Please design one half of a toy robot's gripping hand, split lengthwise. The hand has a fixed thumb and finger, turns all round at the wrist and holds props up to 14 mm thick and 20 g.

Datum: the wrist's axis as x, zero at the forearm's end face, 38 mm across; the split is z = 0. The forearm closes round the hand's stub with a 10.3 mm hole. Its inner wall lies at x = -3.1, and an O-ring of 10 mm bore and 1.5 mm cord must be squeezed by a fifth against it from inside. Behind that the forearm is free back to x = -8.

The other half has two sockets, 2.4 mm across and 4.2 deep, at (15.4, 13.5) and (20.4, -13.6).

A child may push sideways on the fingertip with 20 N. 200,000 a year.

Moulded ABS is tough enough for knocks and can be joined with solvent cement. Two 2.34 mm pegs, 3 mm long, locate this half in its mate's sockets; cement on pegs and seam makes one closed body.

The stub is 10 mm across and ends in a 14 mm flange. Its face lies at x = -4.3, which leaves 1.2 mm for the 1.5 mm ring: the fifth of squeeze that gives the wrist its friction.

The finger reaches 31.1 mm, so 20 N bends the stub in the forearm's hole with about 0.68 N m. As a tube of 10 mm outside and 7.2 inside it sees about 10 MPa, well within ABS. The weakest place is the disc's back, which alone joins the stub to the rim and takes 0.61 N m. As a plate 1.5 mm thick, held at 33.8 mm across and turned by a hub of 10 mm, it sees about 43 MPa, and ABS yields at about that. The model doesn't cure this yet. Before the mould is cut, the disc needs five ribs in each half, 0.8 mm thick, at y = 0, ±4.3 and ±8.6, which join its back to its front from the split to the outer wall. The stub then loads the rib on either side of it with 71 N, which back and front share and carry 4.3 mm to the next rib: over the fingers' depth of 11.2 mm that makes about 20 MPa.

Thumb and finger stand 15.6 mm apart for the 14 mm prop, and are 5.6 mm deep in each half. Bare, that leaves the prop 1.6 mm of play and nothing presses on it, so it drops out when the wrist turns or the hand points down. Once the halves are cemented, thumb and finger therefore each get a self-adhesive pad of soft foam across the seam of their facing sides, 1.5 mm thick, 11 mm wide and 12 mm long, from x = 8.4 to 20.4: the pads leave 12.6 mm, and the 14 mm prop squeezes each by 0.7 mm. A round prop then lies on some 67 mm² of each pad, squeezed by about 30% on average. Foam of 20 kPa at 30% presses it with 1.3 N a side, which at a friction of 0.5 holds 1.3 N; 20 g weighs 0.2 N. A thinner prop needs a sleeve that brings its grip to 14 mm. Fingers, disc and stub are hollowed to walls of about 1.4 mm, so that they don't sink. At the disc's back the hollow is 33.8 mm across, as 31.2 leaves the rim up to 2.6 mm thick. It runs on under the palm, 11.2 mm across, to x = 6.6; without that the palm is up to 2.8 mm thick. Under the raised knuckle on the thumb's back it reaches out to y = 18.7, from x = 7.8 to 16.5 and 2.8 mm deep from the split, where the thumb's plain hollow leaves 2.2 mm. Solid bosses under the pegs, 4.4 mm across, sink too, so each boss is a cross of 0.8 mm ribs, and its peg a cross of 0.6 mm ribs. The ribs' ends are round: square ones make the peg 2.42 mm across its corners, too wide for the 2.4 mm socket. Raised facets of 0.5 mm decorate the outside.

The part in CadQuery (millimetres):

```python
"""Claw peg half. The brief's zero, the forearm's end face, lies at x = 53.6 here. Foam pads, 1.5 thick, go on the facing sides of thumb and finger. The disc's five ribs are still missing."""

from math import cos, radians, tan
import cadquery as cq

DRAFT = 1.0
CORE_DRAFT = 0.6  # bosses and bores
PEG_D, PEG_L = 2.4, 3
CUFF_X = 50.8
WRIST_X = 53.6
CUFF_R = 19
THUMB = [(54.4, 7.8, 0.5), (75.3, 7.8, 1.6), (78.3, 12.4, 1.6), (72.8, 19.3, 1.6), (58.6, 19.3, 1.6), (54.4, 16, 0.5)]
FINGER = [(54.4, -7.8, 0.5), (54.4, -17, 0.5), (58.6, -19.4, 1.6), (80.2, -19.8, 1.6), (85.2, -13.2, 1.6), (80.4, -7.8, 1.6)]
CLAW_DEPTH, CLAW_PEGS = 5.6, [(69, 13.5), (74, -13.6)]
KNUCKLE, PALM_R, PALM_X = (60, 71.5, 20.1, 4.2), 7, 61.6  # the pad on the thumb's back: from, to, height, depth
CLAW_FACETS = [[(67.2, 8.6), (74.8, 8.6), (77.2, 12.4), (72.4, 18.4), (70.4, 18.4)], [(56.5, 8.6), (66, 8.6), (59.3, 18.4), (56.5, 16.4)],
               [(68.8, -8.6), (75, -18.8), (79.7, -18.9), (84.1, -13.2), (80, -8.6)], [(56.5, -8.6), (56.5, -17), (58.9, -18.5), (61.7, -8.6)]]
WRIST_R, WRIST_RING = 5, 1.5


def slope(angle):
    return tan(radians(angle))


def box(x0, y0, x1, y1, r=0.0):
    return [(x0, y0, r), (x1, y0, r), (x1, y1, r), (x0, y1, r)]


def outline(corners, inset=0.0, z=0.0):
    """The wire through convex corners (x, y, radius), anticlockwise, drawn in by inset."""
    arcs = []
    for before, (x, y, r), after in zip([corners[-1], *corners], corners, [*corners[1:], corners[0]]):
        a = cq.Vector(x - before[0], y - before[1], 0).normalized()
        b = cq.Vector(after[0] - x, after[1] - y, 0).normalized()
        turn = a.getAngle(b)
        inward = cq.Vector(-a.y - b.y, a.x + b.x, 0).normalized()
        corner = cq.Vector(x, y, z) + inward * (inset / cos(turn / 2))
        r = max(r - inset, 0.2) if r else 0
        leg = r * tan(turn / 2)
        arcs.append((corner - a * leg, corner + inward * (r * (1 / cos(turn / 2) - 1)), corner + b * leg, r))
    edges = []
    for (start, middle, end, r), following in zip(arcs, [*arcs[1:], arcs[0]]):
        if r:
            edges.append(cq.Edge.makeThreePointArc(start, middle, end))
        edges.append(cq.Edge.makeLine(end, following[0]))
    return cq.Wire.assembleEdges(edges)


def pad(corners, root, tip, draft=CORE_DRAFT, inset=0.0):
    """An outline extruded along Z from root to tip, narrowing by its draft."""
    wires = [outline(corners, inset, root), outline(corners, inset + abs(tip - root) * slope(draft), tip)]
    return cq.Workplane(obj=cq.Solid.makeLoft(wires, True))


WRIST_FLANGE = CUFF_X - 0.3 - 0.8 * WRIST_RING


def claw_body(inset=0.0):
    """Wrist disc with its raised palm, flanged stub, thumb and finger; with inset, their hollow, about that far inside them."""
    disc = WRIST_X + 0.05
    # profiles of (x, radius)
    if inset:
        back, r = WRIST_FLANGE - 1.7 + inset, WRIST_R - inset
        points = [(back, 0), (back + 0.15, r), (disc + inset, r), (disc + 0.4 + inset, CUFF_R - 0.7 - inset), (disc + 4.35 - inset, CUFF_R - 1 - inset),
                  (disc + 6.5 - inset, PALM_R - inset), (PALM_X - 0.3 - inset, PALM_R - inset), (PALM_X - inset, 0)]
    else:
        points = [(WRIST_FLANGE - 1.9, 0), (WRIST_FLANGE - 1.6, WRIST_R + 2), (WRIST_FLANGE - 0.1, WRIST_R + 2), (WRIST_FLANGE, WRIST_R), (disc - 0.05, WRIST_R),
                  (disc + 0.35, CUFF_R - 0.6), (disc + 4.2, CUFF_R - 1), (disc + 6.2, PALM_R + 0.4), (PALM_X - 0.3, PALM_R), (PALM_X, 0)]
    profile = cq.Sketch().polygon([*points, points[0]])
    if not inset:
        profile = profile.vertices(">>Y[-2]").fillet(2.2)  # the disc's front rim
    body = cq.Workplane("XY").placeSketch(profile).revolve(180, (0, 0, 0), (1, 0, 0))
    for finger in (THUMB, FINGER):
        body = body.union(pad(finger, 0, CLAW_DEPTH - inset, DRAFT, inset))
    return body


def peg_crosses(post, d, rib, root, tip):
    """Both pegs, or their bosses, as crosses of two thin ribs within a round post. The ribs' ends are round, to fit the mate's sockets."""
    cross = (
        pad(box(-d, -rib / 2, d, rib / 2), root, tip)
        .union(pad(box(-rib / 2, -d, rib / 2, d), root, tip))
        .intersect(post)
        .val()
    )
    return cq.Workplane("XY").pushPoints(CLAW_PEGS).eachpoint(lambda loc: cross.moved(loc))


boss_d, peg_d = 4.4, PEG_D - 0.06
boss = cq.Workplane(obj=cq.Solid.makeCone(boss_d / 2, boss_d / 2 + CLAW_DEPTH * slope(CORE_DRAFT), CLAW_DEPTH))
peg = cq.Workplane("XY").circle(peg_d / 2).extrude(-PEG_L).faces("<Z").chamfer(0.3)

hollow = (
    claw_body(1.4)
    .union(pad(box(KNUCKLE[0] + 1.4, KNUCKLE[2] - 3, KNUCKLE[1] - 1.4, KNUCKLE[2] - 1.4), 0, KNUCKLE[3] - 1.4, DRAFT))  # under the knuckle
    .cut(peg_crosses(boss, boss_d, 0.8, CLAW_DEPTH, 0))
)

knuckle = pad(box(KNUCKLE[0], KNUCKLE[2] - 1.6, KNUCKLE[1], KNUCKLE[2], 0.6), 0, KNUCKLE[3], DRAFT).faces(">Z").edges().fillet(0.4)
half = claw_body().union(knuckle)
for facet in CLAW_FACETS:
    half = half.union(pad([(*p, 0) for p in facet], CLAW_DEPTH, CLAW_DEPTH + 0.5, 20))
half = half.cut(hollow).union(peg_crosses(peg, peg_d, 0.6, 0, -PEG_L))

result = half
```
